- Carries the speed knob's turn through a gearbox wall to a crank inside. Depths are from the wall's outer face.
- Wall: 13 mm thick, with a 10 mm reamed bore. A cone at each mouth leads an O-ring in: 11 mm wide and 2 mm deep inside, 10.9 mm wide and 0.8 mm deep outside.
- Crank: steel, 4 mm thick, 8 mm bore, lying 20.5 to 24.5 mm deep. It must never slip.
- Knob: its underside stands 0.3 mm off the wall, with a slot 7.1 mm wide and 5.7 mm deep. An M4 × 12 screw through the knob ends 0.7 mm deep, 6.7 mm into the shaft.
- The shaft goes in from inside with its crank on. It must then slide 6.5 mm outward while the gears are lowered past, and afterwards be held against pulling out.
- Swing: 59 degrees each way, with 3 N m by hand.
- Grease inside, water and slurry outside.
- 1,200 a year.

A fixed shoulder inside the wall would stop the 6.5 mm slide that the gears need. The shaft is therefore a plain 9.95 mm behind the wall, with a groove for an 8 mm clip. The clip goes on after the gears and sits just inside the wall.

Grease and water are kept apart by a 7 × 1.5 mm O-ring. Its groove is 7.6 mm in diameter, which leaves 1.2 mm in the 10 mm bore and squeezes the ring by 0.3 mm.

The crank's seat is knurled to 8.04 mm and pressed into the 8 mm bore, so the joint needs no key. At the outer end, two milled flats 7 mm apart turn the knob, and an M4 thread 8 mm deep holds it.

At the O-ring's groove, the thinnest round, 3 N m gives 35 MPa. Free-cutting steel 11SMnPb30 is ample and turns cleanly from both ends. It is zinc plated, as its end meets the wet.

The model, in CadQuery:

```python
"""Selector shaft. z runs outward along it, and the wall's outer face is at z = 50."""

import cadquery as cq

SIDES = (-1, 1)
PITCH = {4: 0.7}

SELECTOR_FACE = 50
SELECTOR_ROOM = 37
CRANK_U = 25.5
CRANK_T = 4
ORING_U, CLIP_U, TANG, TANG_W = 44, SELECTOR_ROOM - 1.4, SELECTOR_FACE + 1, 7


def steps(z, *rows):
    """Corners (diameter, z) of a stepped round from z upward; rows are (diameter, up to z)."""
    starts = [z, *(to for _, to in rows)]
    return [p for (d, to), start in zip(rows, starts) for p in ((d, start), (d, to))]


SELECTOR = steps(CRANK_U, (8.04, CRANK_U + CRANK_T), (9.95, CLIP_U), (8, CLIP_U + 1.05), (9.95, ORING_U - 1), (7.6, ORING_U + 1), (9.95, TANG + 5))  # knurled in the crank


def turned(outside):
    """A round body from corners (diameter, z), up the outside."""
    points = [(0, outside[0][1]), *((d / 2, z) for d, z in outside), (0, outside[-1][1])]
    return cq.Workplane("XZ").polyline(points).close().revolve(360, (0, 0, 0), (0, 1, 0))


flats = (
    cq.Workplane("XY", origin=(0, 0, TANG - 1))
    .pushPoints([(s * (TANG_W / 2 + 6) / 2, 0) for s in SIDES])
    .rect(6 - TANG_W / 2, 12)
    .extrude(6)
)

# A blind thread has three pitches of core hole under it.
result = (
    turned(SELECTOR)
    .cut(flats)
    .faces(">Z")
    .workplane(origin=(0, 0, 0))
    .cboreHole(4 - PITCH[4], 4, 8, depth=8 + 3 * PITCH[4])
)
```
